This part holds patch cords above a rail-mounted base and turns on it by hand, resting every 45°. It takes 30 cords of 6 mm, pushed in singly with 20 N at most; cords down to 3 mm must stay in.

Datum: the base's flat deck, 43 × 44 mm, on the pivot axis. The bore is 14.25 mm wide near the top, tapers to 14.06 mm, and ends square 7.0 mm down, with 2.5 mm free below it. Two sprung 45° bumps, 3.4 mm wide at the deck and 1.15 mm high, stand at 13.5 mm radius, 22.5° off the rail's direction, one on each side and both toward the same edge of the rail. Each presses with about 3.4 N when pushed down 0.4 mm. The base's release tab has a stop rib that rises 19 to 22 mm from the axis and must meet this part in every rest position.

Cords weigh 10 N, which acts sideways, along the rail; an accidental pull is 50 N upward. Room: a 50 mm circle, 94 mm high. -10 to 60 °C, UL 94 V-0, non-conducting. We need 50,000 a year.

Cords go in singly, so one side of the ring is a spring and the other is stiff. I mould it in flame-retardant polycarbonate, parted on the middle plane so that the opening needs no core; a slide forms the underside, except the strip over the barbs, which the two halves form.

The long arm is an I-section with 2 mm flanges, since it alone carries the 50 N. The short arm has two flanges and no web, and should let a 6 mm cord past with about 14 N. The gap rests at about 1.6 mm, so a 3 mm cord stays in, except perhaps under the 50 N pull.

The foot is a regular octagon, 41.6 mm across flats, so the stop rib meets it at the same radius in all eight positions. Eight conical notches, 2.3 mm wide, press the bumps down 0.4 mm.

The 14 mm post has two guiding segments and two snap fingers. Their shoulders lie 7.15 mm below the foot, which leaves 0.15 mm over the deck for snapping home. The barbs are 1.6 mm high, inside the 2.5 mm free.

The part in FreeCAD (millimetres):

```python
"""Ring, with x along the rail and z up. The origin is on the pivot axis at the foot's underside, LIFT above the deck.

DECK_TOP, SLEEVE_Z (the lower end of the bore's sleeve) and RING_Z are heights in the base's own frame.
"""

import FreeCAD as App
import Part
from FreeCAD import Vector
from math import copysign, cos, radians, sin, tan

DRAFT = 0.75                                # on walls, ribs and bores
LEAN = tan(radians(DRAFT))
EDGE = 0.5                                  # radius on the edges that hands and cables touch
DECK_Y = 44
DECK_TOP = 11.5
POST_D = 14
POST_T = 1.5
SLEEVE_Z = 4.5
LIFT = 0.15                                 # room between foot and deck, so that the barbs snap home
FINGER_W, SLIT = 6, 1.2
BARB, BARB_H, LAND = 0.7, 1.6, 0.4
STEPS, DETENT_R = 8, 13.5
BUMP_D, BUMP_H = 3.4, 1.15
PRELOAD = 0.4                               # each bump stands this far into its notch, so its spring presses
RING_Z = DECK_TOP + LIFT
POST_L = RING_Z - SLEEVE_Z                  # from the foot to the barbs' shoulders
HEIGHT, ROOT_X, TOP_X = 84, 20.8, 19.6
BAND_ROOT, BAND_TOP, CROWN = 17, 10.6, 2.5  # width of the band; its draft from the middle plane
FLANGE, WEB, WEB_R = 2, 1.4, 0.4
OPEN_X, OPEN_Z, SILL = 12, 76.5, 5.5
CURL, HEEL_Z, ROOT_R = 5, 7.5, 1            # the inner flanges curl into lips, whose backs run into the foot at 45 degrees from HEEL_Z
BULB_X, BULB_Z, GAP = -9.3, 62.4, 1.5
SHORT_X, KNEE_Z = -13.7, 41                 # inner face of the short arm, which leans in above the knee
SHORT_T = [2.5, 1.7, 2.3, 2.3, 1.6, 2.7]    # its flanges from root to root: thickest where they bend most
TIP_Z = BULB_Z - GAP
FOOT_Y, FOOT_SIDE, FOOT_T, FOOT_SLOPE, FOOT_R = 20.8, 17.2, 4, 5, 1
CORE_R, CORE_ARC, CORE_DEPTH = (7.5, 12), 100, 1.6    # pockets under the foot
LOOP = [(ROOT_X, -1, 0), (TOP_X, HEIGHT, 7.5), (-TOP_X, HEIGHT, 5),                                     # long arm and top
        (-TOP_X - 0.3, BULB_Z, 5.6), (BULB_X, BULB_Z, 4.6), (BULB_X, 69, 4), (-OPEN_X, 72, 2.5),        # hook and bulb
        (-OPEN_X, OPEN_Z, 2), (OPEN_X, OPEN_Z, 3.5), (OPEN_X, SILL, CURL), (SHORT_X, SILL, CURL),       # opening
        (SHORT_X, KNEE_Z, 15), (-6.9, TIP_Z, 4), (-15, TIP_Z, 4), (-19.1, 54.5, 14), (-ROOT_X, -1, 0)]  # short arm
ORIGIN, Y_AXIS, Z_AXIS = Vector(0, 0, 0), Vector(0, 1, 0), Vector(0, 0, 1)


def turns(corners):
    """Each corner's point and radius, and the headings before and after it."""
    points = [Vector(u, v, 0) for u, v, _ in corners]
    for before, point, after, corner in zip(points[-1:] + points, points, points[1:] + points[:1], corners):
        yield point, corner[2], (point - before).normalize(), (after - point).normalize()


def outline(corners, plane=App.Placement()):
    """A closed wire through the corners, each rounded to its radius."""
    bends = []
    for point, radius, a, b in turns(corners):
        half = a.getAngle(b) / 2
        start, end = point - a * (radius * tan(half)), point + b * (radius * tan(half))
        middle = point + (b - a).normalize() * (radius / cos(half) - radius) if radius else None
        bends.append((start, middle, end))
    edges = []
    for (start, middle, end), following in zip(bends, bends[1:] + bends[:1]):
        if middle is not None:
            edges.append(Part.Arc(start, middle, end).toShape())
        edges.append(Part.makeLine(end, following[0]))
    wire = Part.Wire(edges)
    wire.Placement = plane
    return wire


def inset(corners, walls):
    """The corners of an anticlockwise outline, each its wall further in."""
    moved = []
    for (point, radius, a, b), wall in zip(turns(corners), walls):
        spot = point + Vector(0, 0, wall).cross(a + b) * (1 / (1 + a.dot(b)))
        moved.append((spot.x, spot.y, radius and radius - wall * copysign(1, a.cross(b).z)))
    return moved


def drafted(corners, plane, depth, angle=DRAFT):
    """That outline, drawn on the plane and carried to the depth, narrowing by the draft angle as it goes."""
    wall = abs(depth) * tan(radians(angle))
    near = outline(corners, plane)
    far = outline(inset(corners, [wall] * len(corners)), plane * App.Placement(Vector(0, 0, depth), App.Rotation()))
    return Part.makeLoft([near, far], True, True)


def square(u0, u1, v0, v1):
    return [(u0, v0, 0), (u1, v0, 0), (u1, v1, 0), (u0, v1, 0)]


def prism(x0, x1, y0, y1, z0, z1):
    """A block that has these sizes at z0 and narrows by the draft toward z1."""
    return drafted(square(x0, x1, y0, y1), App.Placement(Vector(0, 0, z0), App.Rotation()), z1 - z0)


def finger_room():
    """The slice of the post that is left as the two snap fingers, carried on past the foot."""
    return prism(-FINGER_W / 2, FINGER_W / 2, -DECK_Y, DECK_Y, 1, -POST_L - BARB_H)


def frame(origin, normal):
    """A plane through the origin, square to the normal, with its own x along the rail."""
    return App.Placement(origin, App.Rotation(Z_AXIS, normal))


def beyond(plane, offset=0):
    """All the room on the side that the plane faces."""
    room = Part.makeBox(4 * HEIGHT, 4 * HEIGHT, 2 * HEIGHT)
    room.Placement = plane * App.Placement(Vector(-2 * HEIGHT, -2 * HEIGHT, offset), App.Rotation())
    return room


def edges_along(shape, plane):
    """The edges of the shape's flat faces that are parallel to the plane."""
    normal = plane.Rotation.multVec(Z_AXIS)
    return [edge for side in shape.Faces
            if isinstance(side.Surface, Part.Plane) and side.Surface.Axis.cross(normal).Length < 1e-4
            for edge in side.Edges]


reach = BAND_ROOT / 2 + 0.5
middle = frame(ORIGIN, Vector(0, -1, 0))
web = frame(Vector(0, -WEB / 2, 0), Vector(0, -1, 0))
floor = frame(Vector(0, 0, FOOT_T), Vector(0, -sin(radians(FOOT_SLOPE)), cos(radians(FOOT_SLOPE))))
across = App.Placement(ORIGIN, App.Rotation(Vector(1, 1, 1), 120))    # drawn in y and z, facing along x

# The channels follow the loop one flange further in, and leave the backs of the lips standing on the foot
corners = inset(LOOP, [FLANGE] * (len(LOOP) - len(SHORT_T)) + SHORT_T)
right, left = OPEN_X + FLANGE, SHORT_X - SHORT_T[0]
corners[9:11] = [(right, HEEL_Z, CURL + FLANGE), (right - HEEL_Z + 2, 2, 0), (left + HEEL_Z - 2, 2, 0), (left, HEEL_Z, CURL + FLANGE)]
channels = drafted(corners, middle, reach, -DRAFT).common(beyond(floor, -0.05))
channels = channels.makeFillet(ROOT_R, [edge for edge in edges_along(channels, floor) if edge.BoundBox.YLength > 1])
short, long = sorted(channels.Solids, key=lambda solid: solid.Volume)

# Front half of the band, crowned, and narrowing toward the top
face = frame(Vector(0, -BAND_ROOT / 2, 0), Vector(0, HEIGHT, -(BAND_ROOT - BAND_TOP) / 2))
arms = drafted(LOOP, middle, reach, CROWN).common(beyond(face))
# Channel in the long arm, down to the web
long = long.common(beyond(web))
bed = max(long.Faces, key=lambda side: side.CenterOfMass.y)
arms = arms.cut(long.makeFillet(WEB_R, bed.Edges))
# The short arm has no web: its two flanges are leaf springs that let a cord in
arms = arms.cut(short)
# Between the lips only the web is left, as a low rib
arms = arms.cut(drafted(square(SHORT_X + CURL + 1, OPEN_X - CURL - 1, -SILL, 2 * SILL), web, reach, -DRAFT))
rims = [edge for edge in edges_along(arms, face) if 0 <= edge.CenterOfMass.z <= HEIGHT]
crest = [
    edge for edge in arms.Edges
    if abs(edge.CenterOfMass.z - SILL) < 0.5
    and SHORT_X + CURL + EDGE < edge.CenterOfMass.x < OPEN_X - CURL - EDGE
    and edge.CenterOfMass.y < -WEB / 4
]
arms = arms.makeFillet(EDGE, rims + crest).common(beyond(App.Placement()))

# Front half of the octagonal foot: it thins toward its edge, and its ends are flush with the arms
x = FOOT_Y + FOOT_SIDE / 2
flanks = [(u, v, 0) for u, v, _ in LOOP[-2:] + LOOP[:2]]
foot = (
    Part.Face(outline([(x, 0, 0), (-x, 0, 0), (-FOOT_SIDE / 2, -FOOT_Y, 1.5), (FOOT_SIDE / 2, -FOOT_Y, 1.5)]))
    .extrude(Vector(0, 0, FOOT_T + 1))
    .cut(beyond(floor))
    .common(drafted(flanks, middle, FOOT_Y + 1, CROWN))
)
foot = foot.makeFillet(1.5, [edge for edge in foot.Edges
                             if edge.BoundBox.ZLength > 2 and -FOOT_SIDE < edge.CenterOfMass.y < -1])
foot = foot.makeFillet(FOOT_R, [edge for edge in edges_along(foot, floor) if edge.CenterOfMass.y < -1])

# Two snap fingers, whose barbs catch under the sleeve
r, inside, neck, tip = POST_D / 2, POST_D / 2 - POST_T, POST_D / 2 - POST_L * LEAN, POST_L + BARB_H
fingers = (
    Part.Face(outline([(r, 0, EDGE), (r + 0.7, 0, 0), (r + 0.7, EDGE, 0), (inside, EDGE, 0), (inside + tip * LEAN, -tip, 0), (neck - 0.15, -tip, 0),
                       (neck + BARB, -POST_L - LAND, 0), (neck + BARB, -POST_L, 0), (neck, -POST_L, 0)], middle))
    .revolve(ORIGIN, Z_AXIS, 360)
    .common(finger_room())
)

# Two stiff segments of the same tube, which run in the sleeve
pilots = (
    Part.Face(outline([(r, 0, 0), (inside, 0, 0), (inside + POST_L * LEAN, -POST_L, 0), (neck, -POST_L, EDGE)], across))
    .revolve(ORIGIN, Z_AXIS, 360)
    .cut(prism(-FINGER_W / 2 - SLIT, FINGER_W / 2 + SLIT, -POST_D, POST_D, -POST_L, 0))
)

# Draft under the foot, over the barbs
relief = (
    Part.Face(outline([(r + 1, 0, 0), (r + 1 + FOOT_Y, 0, 0), (r + 1 + FOOT_Y, FOOT_Y * LEAN, 0)], across))
    .extrude(Vector(2 * FINGER_W, 0, 0))
)
relief = (
    relief.fuse(relief.mirror(ORIGIN, Y_AXIS))
    .translated(Vector(-FINGER_W, 0, 0))
    .common(finger_room())
)

ring = arms.fuse(foot)
ring = ring.fuse(ring.mirror(ORIGIN, Y_AXIS)).fuse(fingers).fuse(pilots).removeSplitter().cut(relief)

# Pockets core out the thick middle of the foot, inside the post and beside it
ring = ring.cut(Part.makeCone(inside - EDGE, inside - 2 * EDGE, CORE_DEPTH))
pocket = (
    Part.Face(outline([(CORE_R[0], 0, 0), (CORE_R[1], 0, 0), (CORE_R[1] - EDGE, CORE_DEPTH, 0), (CORE_R[0] + EDGE, CORE_DEPTH, 0)], middle))
    .revolve(ORIGIN, Z_AXIS, CORE_ARC)
)
for turn in (0, 180):
    ring = ring.cut(pocket.rotated(ORIGIN, Z_AXIS, turn - CORE_ARC / 2))

# Detent notches
mouth = BUMP_D / 2 - LIFT - PRELOAD
notch = Part.makeCone(mouth, mouth - BUMP_H, BUMP_H, Vector(DETENT_R, 0, 0))
for step in range(STEPS):
    ring = ring.cut(notch.rotated(ORIGIN, Z_AXIS, (step + 0.5) * 360 / STEPS))

result = ring
Part.show(result)
```
